This part closes the underside and both ends of a rough-ground robot's chassis and ties together two hollow side beams, each 25.4 mm wide, 76.2 mm high and 551.9 mm long, with the lower corner of each end rounded to 4.5 mm and their outer faces 381 mm apart. From the middle of its underside, it takes M6 bolts for two 2.5 kg batteries at 95 mm to either side and 150 mm fore and aft, M6 cover bolts in both ends at 154 mm to either side and 67 mm up, and in the rear end, 34 mm up, a 12 mm switch bush on the centre line, through a 46 mm wide guard that is welded on, an M12 charge socket 36 mm to the left and an M12 aerial 100 mm to the right. Each wheel tilts its beam with up to 14 N m, wet grass and grit strike from below, and 60 are needed a year.

Floor and ends can be one U-shaped piece, which leaves no seam across the underside. I cut it by laser from 5052-H32, which bends without cracking and welds well, and fold it twice at 4 mm inside radius.

The sheet is 3.04 mm thick. If half the floor's length resists one wheel, its section modulus is 279 x 3.04² / 6 = 430 mm³, and 14 N m gives 33 MPa, about half the 65 MPa at which the sheet yields where welding to the beams has softened it.

Outside length is 558.8 mm, so the beams drop in with 0.4 mm at each end before welding. The end walls stand 79.2 mm high, level with the beams' tops. A 3 mm wall holds too few threads for a cover bolt that is often undone, so the four holes there are 9 mm, for M6 rivet nuts. The rear wall has one 12.7 mm and two 12.2 mm holes, and the floor four of 6.6 mm.

The model, in build123d:

```python
"""Chassis pan."""

from build123d import *

CLEARANCE = 95  # under the chassis
M6_HOLE = 6.6
CHASSIS_L, CHASSIS_W = 558.8, 381
PAN_T, PAN_R = 3.04, 4
RIVET_HOLE = 9  # for M6 rivet nuts
PANEL_Z = 129  # switch, charge socket and aerial in the rear wall
SWITCH_HOLE = 12.7
CHARGE_X, AERIAL_X, M12_HOLE = 36, -100, 12.2  # the aerial stands clear of the switch guard
MEMBER_H = 76.2
CHASSIS_H = PAN_T + MEMBER_H
COVER_BOLT_X, COVER_BOLT_Z = 154, 162
BATTERY_Y = 150
BRACKET_BOLT_X = 95
SIDES = (-1, 1)
CORNERS = [(s, t) for s in SIDES for t in SIDES]


def folded(outside, inside, turns, thickness, radius):
    """Section of a folded sheet, from the corner points of its two faces. turns: 1 at each bend that the first face goes round, else -1."""
    with BuildSketch() as section:
        Polygon(*outside, *inside[::-1], align=None)
        for face, way in ((outside, 1), (inside, -1)):
            for corner, turn in zip(face[1:-1], turns):
                fillet(section.vertices().sort_by_distance((*corner, 0))[0], radius + thickness * (turn == way))
    return section.sketch


def mirrored(half):
    """The points of a symmetric section, from those of its right half."""
    return [(-x, y) for x, y in half[::-1]] + list(half)


def channel(width, height, thickness, radius):
    """Section of a U that stands on its web."""
    return folded(mirrored([(width / 2, 0), (width / 2, height)]), mirrored([(width / 2 - thickness, thickness), (width / 2 - thickness, height)]), (1, 1), thickness, radius)


BRACKET_BOLTS = [(s * BRACKET_BOLT_X, t * BATTERY_Y) for s, t in CORNERS]
REAR_HOLES = [(0, SWITCH_HOLE), (CHARGE_X, M12_HOLE), (AERIAL_X, M12_HOLE)]

with BuildPart() as pan:
    with BuildSketch(Plane.YZ):
        add(channel(CHASSIS_L, CHASSIS_H, PAN_T, PAN_R))
    extrude(amount=CHASSIS_W / 2, both=True)
    with BuildSketch(Plane.XZ):
        with Locations(*[(s * COVER_BOLT_X, COVER_BOLT_Z - CLEARANCE) for s in SIDES]):
            Circle(RIVET_HOLE / 2)
    extrude(amount=CHASSIS_L, both=True, mode=Mode.SUBTRACT)
    with BuildSketch(Plane.XZ):
        for x, d in REAR_HOLES:
            with Locations((x, PANEL_Z - CLEARANCE)):
                Circle(d / 2)
    extrude(amount=-CHASSIS_L, mode=Mode.SUBTRACT)
    with Locations(*BRACKET_BOLTS):
        Hole(M6_HOLE / 2, 2 * PAN_T)

result = pan.part
```
